A drone's outrunner motor needs the shaft that holds its rotating bell in two ball bearings of 12 mm bore. Take the bell's top face as datum. The bell is 7 mm thick there, is bored to 11.97 mm and must sit fast on the shaft. The upper bearing lies 13 to 19 mm below the datum and the lower one 37 to 43, with spacers between bell and bearings. An M5 × 10 screw with a 1.2 mm washer draws the stack together from below, and the washer must bear on the lower bearing's inner ring. The propeller hub, 4 mm thick, lies on the bell and is centred by this shaft in a 16 mm hole. It is bolted to the bell, which drives it. Thrust pulls upward with up to 150 N at 3,720 rpm, in damp air with spray mist. Four go into each drone, 240 a year.

Since the bell drives the hub directly, the shaft only locates the parts and carries thrust. I turn it from 303 stainless, which machines well and stands the damp. Journal and head are cut in one chucking, so that the hub runs true to the bearings.

The journal measures 12.008 mm, a light press in the bearings' inner rings. In the bell, bored to 11.97, it has 0.038 mm of interference.

The head is 15.94 mm across and 3 high. It centres the hub with 0.06 mm of play, stays below the hub's top, and its underside takes the bell's lift.

The lower end stops 42.4 mm below the datum, 0.6 short of the bearing's face, so the washer presses on the ring and not on the shaft. The M5 thread is 12 mm deep, and the screw uses about 8 of it.

The model, in build123d:

```python
"""Motor shaft. Its z points up, and the bell's top face, the datum, lies at z = 73."""

from build123d import *

LEAD = 0.5  # lead-in chamfers
BELL_TOP = 73
SHAFT_D, SHAFT_HEAD, SHAFT_HEAD_H = 12, 16, 3
BEARING_LOW = 30
JOURNAL_R = SHAFT_D / 2 + 0.004
SHAFT_END, SHAFT_TAP, SHAFT_DRILL = BEARING_LOW + 0.6, 12, 15
SHAFT_OUTSIDE = [(SHAFT_D / 2 - LEAD, SHAFT_END), (JOURNAL_R, SHAFT_END + LEAD), (JOURNAL_R, BELL_TOP), (SHAFT_HEAD / 2 - 0.03, BELL_TOP), (SHAFT_HEAD / 2 - 0.03, BELL_TOP + SHAFT_HEAD_H - LEAD), (SHAFT_HEAD / 2 - LEAD, BELL_TOP + SHAFT_HEAD_H)]
profile = [*SHAFT_OUTSIDE, (0, BELL_TOP + SHAFT_HEAD_H), (0, SHAFT_END + SHAFT_DRILL), (2.1, SHAFT_END + SHAFT_DRILL), (2.1, SHAFT_END + SHAFT_TAP), (2.5, SHAFT_END + SHAFT_TAP), (2.5, SHAFT_END)]
axis = Axis.Z

with BuildPart() as piece:
    with BuildSketch(Plane.XZ):
        Polygon(*(profile if axis == Axis.Z else [(x, r) for r, x in profile]), align=None)
    revolve(axis=axis)

result = piece.part
```
